A telescoping leg link ends in a fork. The block joins the link's outer tube and its piston rod to the two fork cheeks. Datum: the block's outer face, 46 mm short of the fork's pin; depths run back toward the tube.
- Tube: 40 mm outside, 37 mm inside, on the centreline. It must be fixed and kept from turning.
- Rod: 9.95 mm, with an M8 stud and a 0.3 mm chamfer at its shoulder. A lock nut goes on from the outer face.
- Cheeks: inner faces 48 mm apart, 30 mm wide, 4 mm thick. Each has six holes for M3 at ±11 mm, depths 9, 24 and 39, and two 3 mm dowel holes on centre, depths 3 and 36.
- The tube slides 42 mm over a closed barrel, so air inside must get out.
- Load: 503 N pull; up to 3.6 kN push on a slippery floor.
- Needed: four a year.

The cheeks' pattern reaches 39 mm deep, so the block is 45 mm long, milled from 6061-T6. It is a 46 mm round with two flat pads, 48 mm apart and 30 mm wide, for the cheeks.

A 40.3 mm socket, 39 mm deep, takes the tube with 0.15 mm of glue all round. The deeper dowel on each side goes on through the tube's wall, so it places the cheek and also stops the tube from turning.

The remaining 6 mm floor carries the rod through an 8.4 mm hole. On the bare floor the push would bear on the ring between this hole and the chamfered shoulder, 9.35 mm across, which is only 13 mm². At 3.6 kN that is about 270 MPa, close to the alloy's 276 MPa yield, and the nut's clamp comes on top: 5 N m beyond the nut's own drag gives about 3.1 kN, which makes some 510 MPa in all. So a bare seat would yield in a slip, and a hardened steel washer of 8.4 x 16 x 1.6 mm goes on the stud, between shoulder and floor. This spreads the 6.7 kN over a ring about 12.5 mm across, at some 100 MPa; the nut gets no more than those 5 N m. The rod's designer is asked to cut the shoulder back 1.6 mm and leave the stud's end where it is, so that the block keeps its place. The 510 MPa stays on the rod's own shoulder, so the rod is also asked for in quenched and tempered 42CrMo4, which yields above 650 MPa, instead of C45. The link isn't made until the rod has both. A 4 mm hole beside the nut vents the tube, 3 mm clear of the washer.

The model, in OpenSCAD:

```openscad
// Rod block.

$fn = 96;

TUBE_D = 40;
GLUE_GAP = 0.3;  // on the diameter
DOWEL_D = 3;
DOWEL_L = 10;
FORK_W = 48;
FORK_PAD = 30;
FORK_D = 46;
FORK_L = 45;
FORK_FLOOR = 6;
FORK_SCREWS = [for (x = [-11, 11], z = [9, 24, 39]) [x, z]];
FORK_SCREW_D = 3;
FORK_SCREW_DEPTH = 9;
FORK_DOWELS = [3, 36];
FORK_VENT_X = 13;  // the vent clears the washer under the rod's shoulder, 16 across
FORK_VENT_D = 4;
CHEEK_T = 4;
SOCKET_D = TUBE_D + GLUE_GAP;
CLEAR_8 = 8.4;
DRILL_POINT = 0.3;  // of the diameter, at 118 degrees
BOTH = [1, -1];
eps = 0.01;

// A hole up along z from its mouth at the origin; a blind one ends in a drill point.
module drill(d, depth, blind = false) {
    translate([0, 0, -eps])
        cylinder(d = d, h = depth + eps);
    if (blind)
        translate([0, 0, depth])
            cylinder(d1 = d, d2 = 0, h = DRILL_POINT * d);
}

// Places a hole on a side face, pointing inwards, z below the top.
module on_side(side, x, z) {
    translate([x, side * FORK_W / 2, -z])
        rotate([side * 90, 0, 0])
            children();
}

// A blind hole is a little deeper than its dowel goes in.
module dowel_hole(depth, blind = true, d = DOWEL_D) {
    drill(d, depth + (blind ? 1 : 0), blind);
}

module fork_side_holes() {
    for (side = BOTH, p = FORK_SCREWS)
        on_side(side, p[0], p[1])
            drill(FORK_SCREW_D, FORK_SCREW_DEPTH);
}

module fork_socket() {
    translate([0, 0, -FORK_L])
        drill(SOCKET_D, FORK_L - FORK_FLOOR);
}

module fork_dowel_holes() {
    for (side = BOTH, z = FORK_DOWELS)
        on_side(side, 0, z)
            dowel_hole(DOWEL_L - CHEEK_T, z < FORK_FLOOR);
}

module rod_floor_holes() {
    for (hole = [[0, CLEAR_8], [FORK_VENT_X, FORK_VENT_D]])
        translate([hole[0], 0, -FORK_FLOOR])
            drill(hole[1], FORK_FLOOR + eps);
}

difference() {
    translate([0, 0, -FORK_L])
        linear_extrude(FORK_L)
            hull() {
                circle(d = FORK_D);
                square([FORK_PAD, FORK_W], center = true);
            }
    fork_socket();
    rod_floor_holes();
    fork_side_holes();
    fork_dowel_holes();
}
```
